A robotic mower of 13.8 kg is carried by its tail, hanging nose down. This part is what the hand holds. Datum: ground under the drive axle, x forward, z up, mm.

- The hand comes from behind, under the tail wall, whose lower edge is at z 77.
- It must hang on the shell, not the chassis, so that lifting is sensed first. Two screw seats face down at about (−151, ±56), z 160; the shelf there takes 4.2 mm screws from below.
- The tail's inner face is near x −176 in the middle; its stiff corners, near y ±240, may take load.
- Two lugs fill y 118 to 160 on each side, forward to x −153.
- The chassis begins at x −108, and above z 135 it has screw ears that reach x −128. Its drive wheels, at y 204 to 238 on each side, reach x −112.5. It can come 10 nearer, wheels and all.
- Load: 135 N, also while the mower swings.
- Gloved hands, wet, outdoors. 10,000 a year.

Two screws alone would let the grip twist when the mower hangs nose down, so it is made as wide as the tail. It is a trough of 472 mm, open below, whose ends lie at the stiff corners and can lean on them. It is injection moulded in PP-GF30, for stiffness in the wet.

The middle bay has no cross ribs for about 134 mm, room for a gloved hand. The trough is 19 mm deep there and about 30 mm wide inside, with 3 mm walls that the fingers hook behind. Further out it steps forward to pass the lugs, then back to the corners. Ten cross ribs stiffen these parts.

Two hollow pillars rise from the trough to the seats at z 160. In a level lift each presses up on its seat with about 68 N, and the screws carry next to nothing. Nose down, the hand pulls about 70 mm below the seats: 135 N × 70 mm is 9.5 N m, which alone would pull each screw with some 650 N, over the 7.3 mm from its axis to the pillar's edge. The ends relieve them: after about 1 mm of give they lean on the corners, with about 68 N each. A swing of 30° to either side adds about a quarter to these loads. A web up to z 150 joins the pillars, and fins brace them fore and aft. The foremost edge is at x −127, so the trough keeps 9 mm when the chassis comes nearest; the pillars keep about 5 mm from its screw ears.

The model, in build123d:

```python
"""Carrying grip."""

import functools
import math
from build123d import *

WALL = 3
RIB = 1.6  # at its tip
DRAFT = 0.6  # ribs, bosses and pockets
BOSS = 8.6
CLEAR = 4.8
BELT = [(-180, 0, 100), (-180, 60, 100), (-180, 120, 98), (-179, 176, 92), (-178, 228, 81), (-167, 266, 71), (-133, 275, 65), (-94, 275, 63),
        (-44, 275, 62), (10, 275, 63), (60, 275, 66), (105, 272, 69), (145, 267, 69), (185, 262, 69), (235, 255, 69), (295, 248, 69), (361, 239, 69),
        (425, 221, 68), (474, 181, 67), (501, 126, 67), (514, 64, 67), (517, 0, 67)]
FENDER = [(-177, 0, 132), (-177, 59, 133), (-177, 118, 137), (-175, 173, 144), (-174, 223, 151), (-163, 260, 151), (-131, 271, 147), (-93, 272, 144),
          (-44, 272, 140), (10, 272, 136), (60, 272, 132), (105, 269, 130), (145, 264, 128), (185, 259, 125), (235, 252, 121), (294, 245, 117),
          (358, 234, 115), (418, 213, 114), (465, 174, 112), (489, 120, 110), (500, 60, 108), (503, 0, 108)]
VALLEY = [(-176, 0, 142), (-176, 59, 143), (-174, 116, 147), (-170, 168, 154), (-164, 212, 161), (-153, 245, 161), (-127, 266, 159), (-92, 270, 160),
          (-43, 271, 158), (11, 271, 154), (60, 271, 150), (105, 267, 148), (145, 261, 146), (185, 255, 142), (234, 248, 135), (292, 238, 128),
          (350, 218, 127), (398, 188, 130), (438, 151, 134), (464, 106, 137), (477, 54, 138), (481, 0, 138)]
ARCH = [(-175, 0, 150), (-174, 58, 151), (-171, 115, 155), (-166, 165, 162), (-159, 206, 169), (-148, 238, 172), (-125, 262, 175), (-92, 268, 190),
        (-42, 267, 224), (11, 267, 237), (60, 267, 230), (105, 264, 210), (145, 259, 180), (185, 253, 159), (234, 246, 150), (290, 233, 148),
        (346, 211, 150), (394, 183, 154), (433, 147, 158), (458, 103, 161), (469, 52, 163), (472, 0, 164)]
CHEEK = [(-173, 0, 157), (-172, 58, 158), (-168, 113, 162), (-162, 162, 169), (-154, 200, 177), (-143, 231, 182), (-122, 256, 193), (-90, 265, 222),
         (-41, 263, 252), (12, 263, 262), (61, 263, 254), (105, 260, 234), (145, 255, 203), (184, 249, 182), (233, 241, 173), (288, 225, 169),
         (339, 198, 171), (380, 166, 175), (411, 129, 179), (433, 90, 184), (444, 46, 188), (446, 0, 189)]
SEAM = [(-170, 0, 166), (-169, 57, 167), (-164, 112, 171), (-157, 158, 178), (-148, 193, 185), (-136, 221, 192), (-118, 247, 205), (-86, 255, 233),
        (-39, 255, 260), (13, 255, 270), (61, 255, 264), (105, 254, 244), (145, 251, 213), (184, 245, 193), (231, 230, 191), (281, 206, 194),
        (326, 175, 198), (359, 140, 203), (380, 102, 209), (390, 67, 215), (394, 33, 219), (395, 0, 220)]
GRIP_TROUGH = [(-174.6, 70), (-150, 116), (-150, 168), (-171, 220), (-168.5, 236), (-150, 236), (-127, 168), (-127, 126),
               (-139, 102)]  # the left half of the trough, in plan: it passes the lugs and reaches the tail's corners
GRIP_Z, GRIP_WEB, GRIP_RIBS = (79, 101), 150, (68, 104, 118, 168, 220)  # its heights, its webs' top, y of its cross ribs
SHELF_SCREWS, SHELF_INSET = ((1, 3), (4, 5), (9, 10), (13.6, 6), (16, 10), (19, 10)), 17  # place along the seam, and the seat's drop


def grown(height, draft):
    return abs(height) * math.tan(math.radians(draft))


def peg(d, root, tip, draft=DRAFT):
    """A round boss, or a core pin, along z: d across at its tip, and wider toward its root."""
    place = Plane((0, 0, root), x_dir=(1, 0, 0), z_dir=(0, 0, tip - root))
    if not draft:
        return Solid.make_cylinder(d / 2, abs(tip - root), place)
    return Solid.make_cone(d / 2 + grown(tip - root, draft), d / 2, abs(tip - root), place)


def rod(d, start, end):
    return peg(d, start, end, 0)


def rounded(points, radius=0):
    """A closed outline through points in a plane; its corners take one radius, or one each."""
    corners, turns = [Vector(p) for p in points], []
    for k, (corner, r) in enumerate(zip(corners, radius if isinstance(radius, (list, tuple)) else [radius] * len(corners))):
        back, on = (corners[k - 1] - corner).normalized(), (corners[(k + 1) % len(corners)] - corner).normalized()
        half = math.radians(back.get_angle(on)) / 2
        turns.append([corner + back * (r / math.tan(half)), corner + (back + on).normalized() * (r / math.sin(half) - r),
                      corner + on * (r / math.tan(half))] if r else [corner])
    edges = []
    for turn, following in zip(turns, turns[1:] + turns[:1]):
        edges += [Edge.make_three_point_arc(*turn)] if len(turn) > 1 else []
        edges.append(Edge.make_line(turn[-1], following[0]))
    return Wire(edges)


def pad(x0, x1, y0, y1, root, tip, radius=0, draft=DRAFT):
    """A block, rib or pocket along z: these sizes at its tip, and wider toward its root."""
    def level(z, more):
        return rounded([(x0 - more, y0 - more, z), (x1 + more, y0 - more, z), (x1 + more, y1 + more, z), (x0 - more, y1 + more, z)],
                       radius and radius + more)
    return Solid.make_loft([level(root, grown(tip - root, draft)), level(tip, 0)], ruled=True)


def rib(start, end, root, tip, thick=RIB):
    """A rib from one point of the plan to another."""
    way = Vector(end) - Vector(start)
    return pad(0, way.length, -thick / 2, thick / 2, root, tip).moved(Location(start, math.degrees(math.atan2(way.Y, way.X))))


def fin(points, y, thick, tip_z, rise=0):
    """An upright plate with this outline in x and z, which is thinnest along the line z = tip_z + rise * x."""
    return Solid.make_loft([rounded([(x, y + side * (thick / 2 + grown(z - rise * x - tip_z, DRAFT)), z) for x, z in points]) for side in (-1, 1)],
                           ruled=True)


def mirrored(half):
    """A whole outline from its left half."""
    return [*half, *((x, -y) for x, y in reversed(half) if y)]


def inset(points, by):
    """An outline that runs clockwise, moved inward."""
    corners = [Vector(p) for p in points]
    normals = [(b - a).cross(Vector(0, 0, 1)).normalized() for a, b in zip(corners, corners[1:] + corners[:1])]
    return [p + (m + n) * (by / (1 + m.dot(n))) for p, m, n in zip(corners, normals[-1:] + normals, normals)]


def contour(half, radius, more, z):
    """A symmetric outline with round corners, grown by so much, at a height."""
    points = [Vector(p) for p in mirrored(half)]
    convex = [(b - a).cross(c - b).Z < 0 for a, b, c in zip(points[-1:] + points, points, points[1:] + points[:1])]
    return rounded([p + Vector(0, 0, z) for p in inset(points, -more)], [radius + (more if out else -more) for out in convex])


def tray(half, radius, more, at, start, end, slope=0):
    """A prism on such an outline: grown by `more` at the height `at`, and widening upward at `slope` degrees."""
    return Solid.make_loft([contour(half, radius, more + (z - at) * math.tan(math.radians(slope)), z) for z in (start, end)], ruled=True)


UP = Vector(0, 0, 1)


def line(points):
    return [Vector(p) for p in points]


def spline(values, u):
    """The point at u of the even cubic spline that has these control points."""
    k = min(max(math.floor(u), 1), len(values) - 3)
    t = u - k
    a, b, c, d = values[k - 1:k + 3]
    return (a * (1 - t) ** 3 + b * (3 * t ** 3 - 6 * t * t + 4) + c * (-3 * t ** 3 + 3 * t * t + 3 * t + 1) + d * t ** 3) / 6


def along(half):
    """The way that a line runs at each of its points."""
    ends = [Vector(half[1].X, -half[1].Y, half[1].Z), *half, Vector(half[-2].X, -half[-2].Y, half[-2].Z)]
    return [b - a for a, b in zip(ends, ends[2:])]


def inward(half, by, rise=0):
    """A line moved inward in plan, and up."""
    return [p + t.cross(UP).normalized() * by + UP * rise for p, t in zip(half, along(half))]


def facing(lower, upper):
    """The outward normals of the band between two lines."""
    return [(q - p).cross(s + t).normalized() for p, q, s, t in zip(lower, upper, along(lower), along(upper))]


def under(lines, depth):
    """The same lines, that deep under the skin."""
    bands = [facing(a, b) for a, b in zip(lines, lines[1:])]
    return [[p - (m + n) * (depth / (1 + m.dot(n))) for p, m, n in zip(*three)] for three in zip(lines, bands[:1] + bands, bands + bands[-1:])]


SKIRT_LINES = [line(points) for points in (BELT, FENDER, VALLEY, ARCH, CHEEK, SEAM)]
SHELF_ROOT = under(SKIRT_LINES, WALL + 0.4)[-1]
SHELF_SEATS = [(round(p.X), side * round(p.Y), round(p.Z) - drop) for u, drop in SHELF_SCREWS
               for p in [spline(inward(SHELF_ROOT, SHELF_INSET - WALL), u)] for side in (1, -1)]
GRIP_SEATS = SHELF_SEATS[:2]


@functools.cache
def make_carrying_grip():
    """It hangs on the shell, so that a hand raises the shell on its posts before the chassis leaves the lawn.
    When the mower hangs nose down, its ends bear on the stiff corners of the tail."""
    (low, high), (x, y, z), rear = GRIP_Z, GRIP_SEATS[0], GRIP_TROUGH[0][0]
    ribs = [rib((rear, side * at), (0, side * at), high, low, 2) for at in GRIP_RIBS for side in (1, -1)]
    with BuildPart() as grip:
        add(tray(GRIP_TROUGH, 6, 0, high, low, high, -1))
        add(rib((x, -y), (x, y), high - 1, GRIP_WEB, 2))
        for side in (1, -1):
            add(peg(BOSS + 6, high - 1, z - WALL, 1).moved(Pos(x, side * y)))
            add(fin([(rear + 1, high - 1), (x, high - 1), (x, GRIP_WEB), (x - BOSS, GRIP_WEB)], side * y, 2, GRIP_WEB))
        add(tray(GRIP_TROUGH, 6, -WALL, high, low, high - WALL, -1) - ribs, mode=Mode.SUBTRACT)
        with Locations((x, y), (x, -y)):
            add([peg(BOSS + 0.6, high - WALL - 1, z - 2 * WALL, 1), rod(CLEAR, high, z)], mode=Mode.SUBTRACT)
    return grip.part


result = make_carrying_grip()
```
